We clamp DN100 butterfly valves between two pipe flanges on a vacuum chamber, its tank and its dust filter, and I want the vessel-side flange designed. It is welded to a stub of 114.3 x 4 pipe that stands 80 mm off the plate. Faces follow EN 1092-1 PN10: 220 outside, eight M16 bolts on a 180 circle, straddling the centre lines.

The valve is 52 thick with its own rubber seat, and the outer flange is 20 thick. Bolts are M16 x 90. On the roof, ribs as high as the stub stand as close as 32 mm to the flange's rim, so a spanner gets in only from the valve's side. The load is 0.9 bar of vacuum. Painted, indoors; 120 a year.

With no room for nuts behind it, the flange has to hold the bolts itself, so its eight holes are tapped M16. The thickness follows from the bolts: 90 less 20 for the outer flange and 52 for the valve leaves 18 mm. At 20 thick the flange takes all of that, more than one diameter of thread, and the bolt ends stay inside.

The vacuum hardly loads it: 0.09 x 8,900 mm² is 0.8 kN over the bore. Mild steel S235 is enough, and it welds easily to the stub.

The bore is 106.3 mm, the same as the pipe's, so powder finds no step to settle on. I cut the disc and bore by laser from 20 mm plate, then drill and tap the holes. Both faces are plain, because the valve brings its own seal.

The part in OpenSCAD (millimetres):

```openscad
// Tapped flange.

$fn = 192;

PIPE = [114.3, 4];
PIPE_BORE = PIPE[0] - 2 * PIPE[1];
FLANGE_D = 220;
FLANGE_T = 20;
FLANGE_PCD = 180;
FLANGE_BOLTS = 8;
FLANGE_HOLE_D = 16;
eps = 0.01;

// Holes that straddle the centre lines.
module bolt_circle(d, count) {
    for (k = [0 : count - 1])
        rotate([0, 0, (k + 0.5) * 360 / count])
            translate([d / 2, 0, 0])
                children();
}

module hole(d, thickness) {
    cylinder(d = d, h = thickness + 2 * eps, center = true);
}

module tapped_flange() {
    difference() {
        cylinder(d = FLANGE_D, h = FLANGE_T, center = true);
        hole(PIPE_BORE, FLANGE_T);
        bolt_circle(FLANGE_PCD, FLANGE_BOLTS)
            hole(FLANGE_HOLE_D, FLANGE_T);
    }
}

tapped_flange();
```
